A lever on the front of a rover evens out its two side frames. At each end of the lever, a rod is held between two equal plates, one above and one below. Design that plate.

- The lever is a steel tube, 40 x 40 mm with 4 mm walls, that ends 470 mm from its pivot.
- The rod's joint lies 510 mm from the pivot, on the tube's centre line. It has an M16 bolt, square to the plates, and an eye of 42 mm diameter that must swing freely.
- The rod pushes and pulls with up to 2 kN, across the lever. Its far end lies 56 mm higher, over a run of 485 mm, so up to 230 N of this acts square to the plates. The two plates share it.
- Nothing may stand out beyond the tube's width by more than 5 mm.
- Eight a year; outdoors at -25 °C.

Nearly all the load lies in the plate's own plane, so a flat piece is stiff where it matters. I laser-cut it from 5 mm S235 and weld it on the tube; a pair then stands 40 mm apart.

The bolt's hole is 16.5 mm, in a round end of 21 mm radius that matches the rod's eye. The bolt sits 40 mm beyond the tube, which leaves 19 mm between eye and tube end for the swing.

The critical section is at the tube's end, where the plate is 34 mm wide. Half of 2 kN at 40 mm is 40 N m, and 40 000 / 946 mm³ gives 42 MPa. The rod's slope bends the plate the weak way too: half of 230 N at 40 mm is 4.6 N m, and 4600 / 141 mm³ adds 33 MPa at most. The sum of 75 MPa is under a third of the 235 MPa at which the steel yields.

From there the plate narrows to a tail 22 mm wide and laps the tube by 59 mm. Both edges are welded to the tube, and the taper spreads the load along it.

CAD program (FreeCAD, mm):

```python
"""Fork plate."""

import math

import FreeCAD as App
import Part
from FreeCAD import Vector

CLEAR = {3: 3.4, 4: 4.5, 5: 5.5, 6: 6.6, 8: 9, 10: 11, 12: 13.5, 16: 16.5}


def polar(radius, angle):
    return (radius * math.cos(math.radians(angle)), radius * math.sin(math.radians(angle)))


def cut_round(sketch, points, diameter):
    """Round holes in the sketch that is being drawn."""
    for x, y in points:
        circle = Part.Circle(Vector(x, y, 0), Vector(0, 0, 1), diameter / 2)
        sketch = sketch.cut(Part.Face(Part.Wire(circle.toShape())))
    return sketch


def round_hull(*circles):
    """Sketch of a band drawn tight round circles (x, y, radius), given anticlockwise."""
    ways = [math.degrees(math.atan2(b[1] - a[1], b[0] - a[0]) - math.acos((a[2] - b[2]) / math.dist(a[:2], b[:2])))
            for a, b in zip(circles, circles[1:] + circles[:1])]

    def on(c, angle):
        x, y = polar(c[2], angle)
        return Vector(c[0] + x, c[1] + y, 0)

    edges = []
    for c, after, came, goes in zip(circles, circles[1:] + circles[:1], ways[-1:] + ways[:-1], ways):
        edges.append(Part.Arc(on(c, came), on(c, came + (goes - came) % 360 / 2), on(c, goes)).toShape())
        edges.append(Part.LineSegment(on(c, goes), on(after, goes)).toShape())
    return Part.Face(Part.Wire(edges))


FORK_T = 5


def make_fork_plate():
    """About the rod end's bolt."""
    sketch = round_hull((0, 0, 21), (-95, 7, 4), (-95, -7, 4))
    sketch = cut_round(sketch, [(0, 0)], CLEAR[16])
    return sketch.extrude(Vector(0, 0, FORK_T))


result = make_fork_plate()
Part.show(result)
```
